The front half of a dispenser's sliding pump sleeve carries the volume scale. Millimetres, with the sleeve pressed down: reach from the pump's axis, height from the bottle's rim.
- Inside: jacket Ø20.5; stop ring Ø28. Lift 63.1.
- Rear half: meets at the axis plane. Outside Ø34.5, Ø40.6 at 157.7. Four tongues on each side, 0.9 thick, 1.4 long, 16.6 high, centred from 71.8 at 20.6 pitch; two floor fingers 11.7 off centre, barbed from reach 7; closed neck, bore Ø32, from height 160.5.
- Piston seat: rim at 158, bore 36.2.
- Track: 14 wide, reach 14.6 to 16.5, from height 55.9; holes 2.2 wide, 3.7 off centre, heights 58 and 137, the upper two slots 3.8 high. It brings 60 N downward.
- Pointer: Ø13, back at reach 18.5, key 4.5 wide. 10 mL reads at 65, 1 mL at 121.8, in 0.2 mL steps; travelling parts reach 6.5 below and 9.5 above the mark.
- Splashes, 121 °C steam.
- 20,000 a year.

The half shell is moulded in PP, which stands splashes and steam. Its wall is 2 mm.

The front is flat at reach 18.5, so the pointer lies against it over its whole travel. The slot is 4.7 mm wide and runs from height 58.4 to 131.4, which is 0.1 mm past the moving parts at both end settings. The 46 ticks are moulded 0.25 mm deep, so there is no print to wear off. With ticks alone, a user would have to count the long ones and could set a wrong volume. So the figures 1 to 10 stand level with the long ticks on the other side of the slot, 3 mm high and 0.25 mm deep, in strokes as wide as a tick. They start 8.65 mm off centre, as the ticks do, because the pointer covers 6.5 mm to each side.

Four 2 mm pegs pass through the track and are staked hot into 3 mm heads. They hold it to the wall, while a ledge under its foot takes the 60 N: 60 / (14 × 1.9) = 2.3 MPa. The uppermost rebate rests on its tongue and passes this load to the rear half.

Windows in the floor catch the rear half's fingers. At the top, a barb hooks 0.6 mm up inside the neck.

The part in CadQuery (millimetres):

```python
"""Sleeve front. The track's pegs are moulded long and staked hot."""

import cadquery as cq
from math import atan2, cos, pi, radians, sin, sqrt, tan

WALL, SEAM, LIP, DRAFT = 2, 0.2, 1.4, 1
PLAY = 0.2
SLEEVE_HOOK = 11.7
HOOK_REACH = 7
BARB = 0.6
BORE = 14.2
JACKET_D = 20.5
PER_ML = 1000 / (pi * BORE ** 2 / 4)
MOST_ML = 10
LEAST_ML = 1
STEP_ML = 0.2
MARK_MOST = 65
MARK_ZERO = MARK_MOST + MOST_ML * PER_ML
STOP_UP, KEY_DOWN = 9.5, 6.5
SLEEVE_D = 34.5
FLAT_AT = 18.5
FLAT_HALF = 8.25
SLEEVE_LOW = 53.5
FLARE_LOW = 144
FLARE_D = 40.6
FOOT_FLARE, FOOT_FLARE_H = 0.7, 8
OVERTRAVEL = 0.1  # the slot's room past the travelling parts at both end settings
SLOT_W, SLOT_LOW, SLOT_TOP = 4.7, MARK_MOST - KEY_DOWN - OVERTRAVEL, MARK_ZERO - LEAST_ML * PER_ML + STOP_UP + OVERTRAVEL
TRACK_W = 14
TRACK_FACE = 14.6
TRACK_LOW = 55.9
TOOTH_PITCH = STEP_ML * PER_ML
FIGURE_H, FIGURE_W, STROKE = 3, 1.8, 0.4
TRACK_PEG_D, STAKE_D, STAKE_H, TRACK_PEGS = 2, 3, 0.4, [(x, h) for h in (58, 137) for x in (-3.7, 3.7)]
HEAD_LOW = 158
HEAD_TOP = 172
HEAD_THREAD = 36
THREAD_LOW = 160.5
THREAD_TOP = 167.5
SIDE = cq.Plane(origin=(0, 0, 0), xDir=(0, -1, 0), normal=(-1, 0, 0))  # sketches in (reach, height)


def upright(reach=0, height=0):
    """Workplane (x, height) that looks to the front."""
    return cq.Workplane("XZ", origin=(0, -reach, height))


def drafted(low, top):
    """The room between a floor and a ceiling that close in away from the seam."""
    rise = 30 * tan(radians(0.7))
    corners = [(-30, low + rise), (0, low), (30, low + rise), (30, top - rise), (0, top), (-30, top - rise)]
    return cq.Workplane(SIDE).polyline(corners).close().extrude(30, both=True)


def sleeve_section(height, inset, round_d=0, flare=0):
    """Round behind and flat in front, or a circle that starts at a corner of the front."""
    r, flat, half = (round_d or SLEEVE_D) / 2 + flare - inset, FLAT_AT - inset, FLAT_HALF - 0.45 * inset
    if round_d:
        corner = (half, -sqrt(r * r - half * half), 0)
        return cq.Workplane(cq.Plane(origin=(0, 0, height), xDir=corner, normal=(0, 0, 1))).circle(r)
    # The side arcs are upright at (r, 0), so their centres lie on the x axis
    centre = (r * r - half * half - flat * flat) / (2 * (r - half))
    turn = atan2(flat, half - centre) / 2
    x, y = centre + (r - centre) * cos(turn), -(r - centre) * sin(turn)
    return (
        cq.Workplane("XY", origin=(0, 0, height))
        .moveTo(-half, -flat)
        .lineTo(half, -flat)
        .threePointArc((x, y), (r, 0))
        .threePointArc((0, r), (-r, 0))
        .threePointArc((-x, y), (-half, -flat))
        .close()
    )


def ruled(lower, upper):
    """Straight walls from one section to the next."""
    return cq.Workplane(obj=cq.Solid.makeLoft([lower.val(), upper.val()], True))


def sleeve_body(inset):
    """The sleeve's outer form, or the room at an inset from it."""
    shoulder, flare, neck = HEAD_LOW - 0.3 - 1.3 * inset, FLARE_D - 0.6 * inset, HEAD_THREAD / 2 - inset
    head = (
        upright()
        .polyline([(0, shoulder), (flare / 2 - inset, shoulder), (neck + 1.3, HEAD_LOW - inset / 2), (neck, HEAD_LOW - inset / 2),
                   (neck, THREAD_TOP + inset), (0, THREAD_TOP + inset)])
        .close()
        .revolve(360, (0, 0, 0), (0, 1, 0))
    )
    body = (
        sleeve_section(SLEEVE_LOW, inset, flare=FOOT_FLARE).extrude(3)
        .union(ruled(sleeve_section(SLEEVE_LOW + 3, inset, flare=FOOT_FLARE), sleeve_section(SLEEVE_LOW + FOOT_FLARE_H, inset)))
        .union(sleeve_section(SLEEVE_LOW + FOOT_FLARE_H, inset).extrude(FLARE_LOW - SLEEVE_LOW - FOOT_FLARE_H))
        .union(ruled(sleeve_section(FLARE_LOW, inset), sleeve_section(shoulder, inset, flare)))
        .union(head)
    )
    if inset:
        return body.intersect(drafted(SLEEVE_LOW + inset, HEAD_TOP))
    return body.faces("<Z").edges().fillet(1.5)


def sleeve_shell():
    """Up to the thread; the piston seat's skirt closes over both halves."""
    top, slope = THREAD_LOW - PLAY, tan(radians(DRAFT))
    half = (
        cq.Workplane(SIDE)
        .polyline([(SEAM, 0), (30, 0), (30, top - 30 * slope), (SEAM, top - SEAM * slope)])
        .close()
        .extrude(30, both=True)
    )
    # Rebates for the rear half's tongues, the last of which rests on its tongue
    tongues = 4
    low = SLEEVE_LOW + FOOT_FLARE_H
    pitch = (FLARE_LOW - low) / tongues
    middles = [low + (k + 0.5) * pitch for k in range(tongues)]
    middles[-1] -= PLAY / 2
    outer, inner = SLEEVE_D / 2 - WALL / 2, SLEEVE_D / 2 - WALL - 0.4
    rebates = (
        upright()
        .pushPoints([(side * (outer + inner) / 2, h) for h in middles for side in (-1, 1)])
        .rect(outer - inner, pitch - 4 + PLAY)
        .extrude(LIP + PLAY)
    )
    bore = cq.Workplane("XY", origin=(0, 0, SLEEVE_LOW)).circle(JACKET_D / 2 + PLAY).extrude(WALL + 1)
    return sleeve_body(0).intersect(half).cut(sleeve_body(WALL)).cut(rebates).cut(bore)


def catches(x, low, top):
    """The windows or pockets of a front shell that take the fingers."""
    return (
        cq.Workplane("XY", origin=(0, -HOOK_REACH - 1.3, (low + top) / 2))
        .pushPoints([(-x, 0), (x, 0)])
        .box(2.4, 2.7, top - low)
    )


inside, neck = FLAT_AT - WALL, HEAD_THREAD / 2 - WALL

# A barb that snaps behind the rear shell's neck keeps the top shut
barb = [(neck + 1, -3.4), (neck + 1, -0.4), (neck - 0.05, -0.35), (neck - 0.05, BARB), (neck - 0.6, BARB), (neck - 2.4, -0.5), (neck - 2.4, -1.8)]
barb = (
    cq.Workplane(SIDE)
    .polyline([(r, THREAD_LOW + h) for r, h in barb])
    .close()
    .revolve(30, (0, 0, 0), (0, 1, 0))
    .rotate((0, 0, 0), (0, 0, 1), -15)
)

slot = (
    upright(inside - 0.5, (SLOT_LOW + SLOT_TOP) / 2)
    .rect(SLOT_W, SLOT_TOP - SLOT_LOW)
    .extrude(WALL + 1)
    .edges("|Y")
    .fillet(0.5)
)

pegs = upright(inside).pushPoints(TRACK_PEGS).circle(TRACK_PEG_D / 2).extrude(TRACK_FACE - inside)
stakes = upright(TRACK_FACE).pushPoints(TRACK_PEGS).circle(STAKE_D / 2).extrude(-STAKE_H)

# ledge that carries the track
ledge = cq.Workplane("XY", origin=(0, -inside, SLEEVE_LOW + 1)).box(
    TRACK_W, inside - TRACK_FACE, TRACK_LOW - SLEEVE_LOW - 1, centered=(True, False, False)
)

# scale: a tick for each step, a long one for each millilitre
scale = upright(9)
for k in range(round(LEAST_ML / STEP_ML), round(MOST_ML / STEP_ML) + 1):
    length = 2.4 if k % 5 else 4.8
    scale = scale.moveTo(-FLAT_HALF - 0.4 - length / 2, MARK_ZERO - k * TOOTH_PITCH).rect(length, 0.4)
# figures 1 to 10, level with the long ticks; a digit's strokes join the points a b at its top, c d in its middle and e f at its foot
across, rise = FIGURE_W - STROKE, (FIGURE_H - STROKE) / 2
points = {"a": (0, rise), "b": (across, rise), "c": (0, 0), "d": (across, 0), "e": (0, -rise), "f": (across, -rise)}
digits = ["ab ae bf ef", "ae", "ab bd cd ce ef", "ab bf cd ef", "ac bf cd",
          "ab ac cd df ef", "ab ae cd df ef", "ab bf", "ab ae bf cd ef", "ab ac bf cd ef"]
figures = upright(9)
for ml in range(LEAST_ML, MOST_ML + 1):
    left = FLAT_HALF + 0.4
    for digit in str(ml):
        for first, last in digits[int(digit)].split():
            (x1, h1), (x2, h2) = points[first], points[last]
            figures = figures.moveTo(left + (x1 + x2 + STROKE) / 2, MARK_ZERO - ml * PER_ML + (h1 + h2) / 2).box(
                x2 - x1 + STROKE, h1 - h2 + STROKE, 10, centered=(True, True, False)
            )
        left += STROKE + 0.6  # only the 1 of 10 has a digit after it
scale = scale.extrude(10).union(figures).cut(sleeve_body(0.25))

result = (
    sleeve_shell()
    .union(barb)
    .cut(slot)
    .union(pegs)
    .union(stakes)
    .union(ledge)
    .cut(catches(SLEEVE_HOOK, SLEEVE_LOW - 1, SLEEVE_LOW + WALL + 0.3))
    .cut(scale)
)
```
